Vacuum has to get from a fixed port into a hollow spindle that turns, at any angle and up to 500 rpm. Design the piece that leads it across.

The spindle is hardened, ground to 3.98 mm, and has a 1.2 mm cross hole. It runs in two sealed ball bearings, 4 x 8 x 3 mm, in an aluminium slide bored 8.03 mm from below, 14 mm deep. The space between the bearings is 8 mm long. Datum is the top of the lower bearing: the port in the slide and the spindle's cross hole both lie 4 mm above it. The bearings' inner rings turn, and are 5.3 mm across.

Vacuum is 0.8 bar below ambient. Leakage may reach 2 l/min. The drag must be negligible, since the motor gives only 0.02 N m. Ten per machine, 2,000 a year.

A lip seal would rub and use up the little torque there is. I let a narrow gap do the sealing. The sleeve's bore is 4.01 mm, which leaves 0.015 mm around the spindle. With the spindle centred, two lands, each 2 mm long, then leak about π x 4 x 0.015³ x 0.08/(12 x 1.8 x 10⁻¹¹ x 2) = 7,850 mm³/s each, or 0.94 l/min together. That is the volume at the gap's mean pressure, (1 + 0.2)/2 = 0.6 bar absolute. As ambient air, which is how an ejector's suction flow is counted, it is 0.6 x 0.94 = 0.57 l/min.

Between the lands a groove, 6 mm across and 2 mm wide, runs round the bore. The spindle's hole opens into it at every angle, and one 1.5 mm cross hole links it to the port.

The sleeve fills the space: 8 mm long and 8 mm across, bonded into the slide. Both ends of the bore flare to 6 mm, so they stay clear of the turning inner rings. Brass C360 turns and reams cleanly, and is kind to the spindle if they touch.

Until the compound sets, sleeve and bearings each have 0.015 mm of play all round in the slide. Left to themselves they can set 0.03 mm out of line, twice the sealing gap, and the spindle then rubs or binds. So I have sleeve and bearings bonded over one straight 3.99 mm pin, waxed so that it comes out again. It leaves the 3.98 mm spindle a straight way through all three, with 0.005 mm to spare all round, so the spindle can't bind. It can still touch the bore lightly, since it has 0.01 mm of play all round in the bearings' rings. A side force of 1 N there costs about 0.2 x 1 x 2 = 0.4 N mm, 2% of the motor's torque. The leak stays within the limit even if the spindle lies against the bore: it is then 2.5 times as much, 1.4 l/min.

The part in FreeCAD (millimetres):

```python
"""Air sleeve. The spindle turns in it with a sealing gap, which leaks about 0.6 l/min of ambient air while the spindle is centred; the ring groove in its bore meets the spindle's cross hole at every angle."""

import FreeCAD as App
import Part
from FreeCAD import Vector

LEFT = Vector(-1, 0, 0)
SPINDLE_D = 3.98
SPINDLE_RUN = SPINDLE_D + 0.03
SPINDLE_BEARING, AIR_SLEEVE_L, AIR_GROOVE = (4, 8, 3), 8, (6, 2)


def about(middle, size):
    return middle - size / 2, middle + size / 2


def turned(profile):
    """A profile of (diameter, z), revolved about z."""
    points = [Vector(d / 2, 0, z) for d, z in profile]
    half = Part.Face(Part.makePolygon(points + points[:1]))
    return half.revolve(Vector(0, 0, 0), Vector(0, 0, 1), 360)


bore, outside, end, groove, (low, top) = SPINDLE_RUN, SPINDLE_BEARING[1], AIR_SLEEVE_L, AIR_GROOVE[0], about(AIR_SLEEVE_L / 2, AIR_GROOVE[1])
# bonded into the slide together with the bearings, over one straight 3.99 pin
sleeve = turned([(bore, 1), (bore + 2, 0), (outside, 0), (outside, end), (bore + 2, end), (bore, end - 1), (bore, top), (groove, top), (groove, low), (bore, low)])
sleeve = sleeve.cut(Part.makeCylinder(1.5 / 2, outside, Vector(outside, 0, end / 2), LEFT))

result = sleeve
Part.show(result)
```
